At the front of a robot's forearm, a hollow hub turns inside a fixed aluminium tube. A ball bearing supports the hub there, and this part holds the bearing in the tube's mouth.

Datum: the tube's end face, z pointing out.
- Tube: outside Ø74, bore Ø70, so its wall is only 2 mm.
- Bearing 6810, 50 × 65 × 7, lying from z = -1 to z = 6. The hub locates it; the outer ring must be free to slide.
- Radial load up to 1.8 kN, reversing.
- The turning wrist begins at z = 8.
- A reducer behind, Ø70, comes out through the tube's mouth, so this part must be removable with a puller.
- The tube has a 3 mm zero notch toward -y, and a gauge blade must reach through to the wrist.
- 300 a year, in coolant splash.

The reducer needs the tube's full Ø70 bore and the bearing is only 65 mm across, so a ring has to bridge the two. I turn it from C45 steel.

A spigot 16 mm long goes into the tube with 0.08 mm of grip. At most that stretches the aluminium by 0.08 / 70, about 80 MPa, which it stands. A Ø74 collar seats on the tube's end and is 7 mm long, which leaves 1 mm to the turning wrist.

The bearing lies mostly inside the collar, with 4.5 mm of steel round it. Its seat is Ø65.02 and 0.5 mm deeper than the ring needs, so the bearing can slide and the hub alone locates it.

Behind the seat the bore is Ø61, and a puller takes the ring by its inner end. A 3 mm notch runs the collar's full length, so the gauge blade passes from tube to wrist. The ring is painted against rust.

CAD program (CadQuery, mm):

```python
"""Bearing ring."""

import cadquery as cq

LEAD = 0.5
SLIDE, FLOAT = 0.02, 0.5  # a floating bearing's seat is so much wider and deeper than its outer ring
NOTCH_W, NOTCH_IN = 3, 2.5  # at an axis' zero, one gauge blade drops into a notch in each of its links
TUBE_D = 74
J4_SEAT_D = 70
ROLL_BEARING = (50, 65, 7)
BEARING_RING_L, BEARING_RING_SPIGOT, BEARING_RING_BORE = 7, 16, 61
SHRINK = 0.08  # the spigot is so much larger in diameter than the tube's bore, which grips it

BEARING_RING_OUTSIDE = [(J4_SEAT_D + SHRINK, -BEARING_RING_SPIGOT), (J4_SEAT_D + SHRINK, 0), (TUBE_D, 0), (TUBE_D, BEARING_RING_L)]
ROLL_BEARING_LOW = BEARING_RING_L - 1 - ROLL_BEARING[2]
BEARING_RING_INSIDE = [(ROLL_BEARING[1] + SLIDE, BEARING_RING_L), (ROLL_BEARING[1] + SLIDE, ROLL_BEARING_LOW - FLOAT), (BEARING_RING_BORE, ROLL_BEARING_LOW - FLOAT),
                       (BEARING_RING_BORE, -BEARING_RING_SPIGOT)]

holder = (
    cq.Workplane("XZ")
    .polyline([(d / 2, z) for d, z in BEARING_RING_OUTSIDE + BEARING_RING_INSIDE])
    .close()
    .revolve(360, (0, 0, 0), (0, 1, 0))
)
holder = holder.faces(">Z").edges().chamfer(LEAD)
holder = holder.faces("<Z").edges(cq.selectors.RadiusNthSelector(-1)).chamfer(1)

# The zero notch, open to the outside of the rim
zero_notch = (
    cq.Workplane("XY")
    .center(0, -TUBE_D / 2 - NOTCH_W)
    .slot2D(NOTCH_W + 2 * (NOTCH_W / 2 + NOTCH_IN), NOTCH_W, 90)
    .extrude(BEARING_RING_L)
)

result = holder.cut(zero_notch)
```
